A pair of these fingers lets a parallel gripper come down over a round bar of 39 to 50 mm, clamp it and let it go again; 800 are made a year. Each sits on the outer face of a jaw block 9 thick, 22 wide and 16 high, held by an M8 screw in its middle and two 3 mm dowels at (7.3, 4) and (-7.3, -4) mm from the screw, across and up as seen from the gripper's centre. The block hangs from a slider, whose underside lies 8.7 mm above the screw, with a 1 mm radius where the two meet. The outer face stands 29.5 mm from the gripper's centre when open and 21.5 mm when closed. The bar pushes with up to 286 N and may be oily. The tips may reach 65 mm below the screw.

The V must hold the bar and still let it out between the tips. Its upper flank leans 32 degrees. The lower one is short and leans only 15, so the open tips stand 51.1 mm apart and a 50 mm bar passes. The Vs touch bars from 38.0 to 52.9 mm, so both ends of the range are clamped before the jaws run out of travel. The root has a 10 mm radius, smaller than any bar, which leaves the contact on the flanks.

The finger is milled from C45 bar and nickel-plated against oily hands and work. Behind the block it is 7 mm thick. Below the block it steps inwards to 16 mm and narrows from 22 to 7.5 mm. At the step, 286 N x 35 mm on 22 x 7 mm gives 56 MPa. The step stands 0.2 mm clear of the block, so the dowels alone set the height.

The part in CadQuery (millimetres):

```python
"""Finger."""

import cadquery as cq
from math import cos, radians, sin, tan

DRILL_POINT = 140
DRILL_PAST_REAM = 0.6
EDGE = 0.3
PRESS = 0.02  # interference of pressed dowels, in reamed holes
BLOCK_T = 9
BLOCK_W = 22
BLOCK_H = 16
BLOCK_GAP = 0.7
BLOCK_R = 1  # round the block's root
DOWEL_D = 3
DOWEL_AT = [(7.3, 4), (-7.3, -4)]
DOWEL_L, DOWEL_PILOT = 8, 2.8
ROOT_T, FINGER_HOLE, FINGER_EDGE_R = 7, 8.5, 1
LEDGE_GAP = 0.2  # the dowels alone set the finger's height
ROOT_TOP, LEDGE = BLOCK_H / 2 + BLOCK_GAP - BLOCK_R, BLOCK_H / 2 + LEDGE_GAP
SHOULDER, TAPER_ANGLE, TAPER_R, BLADE_W = 10, 35, 16, 7.5
WAIST = SHOULDER + (BLOCK_W - BLADE_W) / 2 / tan(radians(TAPER_ANGLE))
VEE_AT, VEE_HALF, VEE_ANGLE, VEE_R = 41, 14.5, 32, 10  # the smallest bar meets the V while each jaw still has 0.5 mm to go
LIP_ANGLE, LIP_L, TIP_LAND = 15, 9.5, 2  # the V's lower flank is short and shallow, so that the work passes the open tips
FINGER_L = VEE_AT + LIP_L + TIP_LAND
VEE_SLOPE, LIP_SLOPE = tan(radians(VEE_ANGLE)), tan(radians(LIP_ANGLE))
VEE_MEAN, VEE_TILT = radians(VEE_ANGLE + LIP_ANGLE) / 2, radians(VEE_ANGLE - LIP_ANGLE) / 2
VEE_X = BLOCK_T - VEE_HALF * VEE_SLOPE + VEE_R / cos(radians(VEE_ANGLE))  # centre of the V's round root
APEX_X, APEX_Z = VEE_X - VEE_R * cos(VEE_TILT) / cos(VEE_MEAN), -VEE_AT + VEE_R * sin(VEE_TILT) / cos(VEE_MEAN)  # where the flanks would meet
TIP_X = APEX_X + (APEX_Z + VEE_AT + LIP_L) * LIP_SLOPE


def point_of(d):
    """Length of a drill's point."""
    return d / 2 / tan(radians(DRILL_POINT / 2))


def turned(outline):
    """A solid about z from (radius, z) corners."""
    return cq.Workplane("XZ").polyline(outline).close().revolve(360, (0, 0, 0), (0, 1, 0))


def dowel_hole(d, depth):
    """A chamfered, reamed blind hole, down from z = 0, with the end of its pilot hole."""
    pilot, drilled = DOWEL_PILOT, depth + DRILL_PAST_REAM
    return turned([(0, 0), (d / 2 + EDGE, 0), (d / 2, -EDGE), (d / 2, -depth), (pilot / 2, -depth), (pilot / 2, -drilled),
                   (0, -drilled - point_of(pilot))])


def finger_front():
    """A finger seen along its screw: the root narrows to the blade."""
    side = [(BLOCK_W / 2, ROOT_TOP), (BLOCK_W / 2, -SHOULDER), (BLADE_W / 2, -WAIST), (BLADE_W / 2, -FINGER_L)]
    return (
        cq.Workplane("YZ", origin=(-BLOCK_T - ROOT_T, 0, 0))
        .polyline([(-y, z) for y, z in side] + side[::-1])
        .close()
        .extrude(2 * (BLOCK_T + ROOT_T))
        .edges("|X")
        .edges(">>Z[1]")
        .fillet(TAPER_R)
    )


def finger_side():
    """A finger seen from the side: the stepped seat, the V with its round root, and the sloping back."""
    return (
        cq.Workplane("XZ", origin=(0, BLOCK_W, 0))
        .polyline([
            (0, ROOT_TOP), (-ROOT_T, ROOT_TOP), (-ROOT_T, -VEE_AT), (-ROOT_T + (FINGER_L - VEE_AT) * VEE_SLOPE, -FINGER_L),
            (TIP_X, -FINGER_L), (TIP_X, -VEE_AT - LIP_L), (APEX_X, APEX_Z), (BLOCK_T, -VEE_AT + VEE_HALF), (BLOCK_T, -LEDGE), (0, -LEDGE),
        ])
        .close()
        .extrude(2 * BLOCK_W)
        .edges("|Y")
        .edges(cq.selectors.NearestToPointSelector((APEX_X, 0, APEX_Z)))
        .fillet(VEE_R)
    )


finger = finger_front().intersect(finger_side())
finger = (
    finger.edges()
    .filter(lambda e: e.BoundingBox().zlen > 1e-3)
    .filter(lambda e: abs(e.Center().x) > 1e-3 or e.Center().z < -LEDGE)
    .fillet(FINGER_EDGE_R)
)

# the screw's hole, countersunk at both ends
seat = cq.Workplane("YZ")
back = cq.Workplane(cq.Plane(origin=(-ROOT_T, 0, 0), xDir=(0, 1, 0), normal=(-1, 0, 0)))
for face in (seat, back):
    finger = finger.copyWorkplane(face).cskHole(FINGER_HOLE, FINGER_HOLE + 2 * EDGE, 90, ROOT_T)

dowel = dowel_hole(DOWEL_D - PRESS, DOWEL_L / 2).val()
dowels = cq.Workplane("YZ").pushPoints(DOWEL_AT).eachpoint(lambda loc: dowel.moved(loc), True)
finger = finger.cut(dowels)

result = finger
```
